- Holds one landing leg under a drone's arm. Legs break in hire use, and staff replace them with a screwdriver.
- Datum: floor of a recess in the arm's underside, z = 0, with x outward along the arm.
- Recess: 24.6 mm square at its floor, with walls that lean out by 3°. The arm's curved underside leaves them at most about 3 mm high. Corner radii at the floor are 7.3 outward and 2.8 inward.
- Pilot holes for 2.2 mm tapping screws at x = -8.5 and 6.5, y = ±8.5.
- Leg: carbon tube 7 mm outside. Its axis passes through the datum and leans 30° outward from vertical.
- Worst landing: 80 N straight up at the foot, 85 mm along the leg.
- Sea water, sand and sun.
- 16,000 a year.

The landing load acts 42.5 mm outside the datum and tries to lever the socket out of its recess. About the plate's outer edge, the two inner screws share 80 x 30.5/20.5 = 119 N, or 60 N each.

A 2.5 mm plate fills the recess, and an 11 mm boss holds the tube over 13 mm of bonded length. Near the plate the boss sees about 3,240 N·mm on 136 mm³, or 24 MPa, without counting its ribs. Glass-filled nylon carries that. Three ribs, 1.7 to 2 mm thick, stiffen the root: one on the inner side, which a landing pulls, and one on each flank.

At 16,000 a year it is injection moulded. The tool opens along the leg, so that the bore needs no slide, and bore and boss are drafted that way. The screw holes lie 30° off that direction and are drilled afterwards in a jig.

CAD program (CadQuery, mm):

```python
"""Leg socket."""

from math import radians, tan
import cadquery as cq

DRAFT = 1
LEG_D = 7
LEG_SPLAY = 30
LEG_START = 4
SOCKET_T, SOCKET_REACH = 2.5, 17
SOCKET_HOLES = ((-8.5, -8.5), (-8.5, 8.5), (6.5, -8.5), (6.5, 8.5))


def turned(*profile):
    """A solid of revolution about z through (radius, height) points."""
    return cq.Workplane("XZ").polyline(profile).close().revolve(360, (0, 0, 0), (0, 1, 0))


def post(d, z0, z1, draft=DRAFT):
    """A drafted boss or core pin: d across at z0, and growing toward z1."""
    return turned((0, z0), (d / 2, z0), (d / 2 + abs(z1 - z0) * tan(radians(draft)), z1), (0, z1))


def rib(x0, x1, t, z0, z1):
    """A drafted rib along x, t thick at its free edge z0."""
    root = t + abs(z1 - z0) * tan(radians(1.2))
    return (
        cq.Workplane("YZ", origin=(x0, 0, 0))
        .polyline([(-t / 2, z0), (t / 2, z0), (root / 2, z1), (-root / 2, z1)])
        .close()
        .extrude(x1 - x0)
    )


def socket_outline(more, z):
    """The D-shaped foot of a leg socket, or an outline parallel to it."""
    return (
        cq.Sketch()
        .rect(24 + 2 * more, 24 + 2 * more)
        .vertices(">X")
        .fillet(7 + more)
        .reset()
        .vertices("<X")
        .fillet(2.5 + more)
        .reset()
        .moved(cq.Location((0, 0, z)))
    )


def along_leg(body):
    """Turn a body so that its z runs down the leg."""
    return body.rotate((0, 0, 0), (0, 1, 0), 180 - LEG_SPLAY)


def socket_moulding():
    """The leg socket before its screw holes are drilled."""
    boss = post(LEG_D + 4, SOCKET_REACH, -6, 1.5)
    gusset = rib(0, 14, 1.6, SOCKET_REACH, -6).intersect(post(LEG_D + 3, SOCKET_REACH - 1, -6, 10))
    for a in (0, 90, 270):
        boss = boss.union(gusset.rotate((0, 0, 0), (0, 0, 1), a))
    above = cq.Workplane("XY", origin=(0, 0, -1)).box(80, 80, 40, centered=(True, True, False))
    foot = (
        cq.Workplane("XY")
        .placeSketch(socket_outline(-0.03, 0), socket_outline(0, -SOCKET_T))
        .loft(ruled=True)
    )
    return (
        along_leg(boss)
        .cut(above)
        .union(foot)
        .cut(along_leg(post(LEG_D + 0.05, LEG_START, SOCKET_REACH + 1, 0.5)))
    )


holes = cq.Workplane("XY").pushPoints(SOCKET_HOLES).circle(2.5 / 2).extrude(-SOCKET_T)

result = socket_moulding().cut(holes)
```
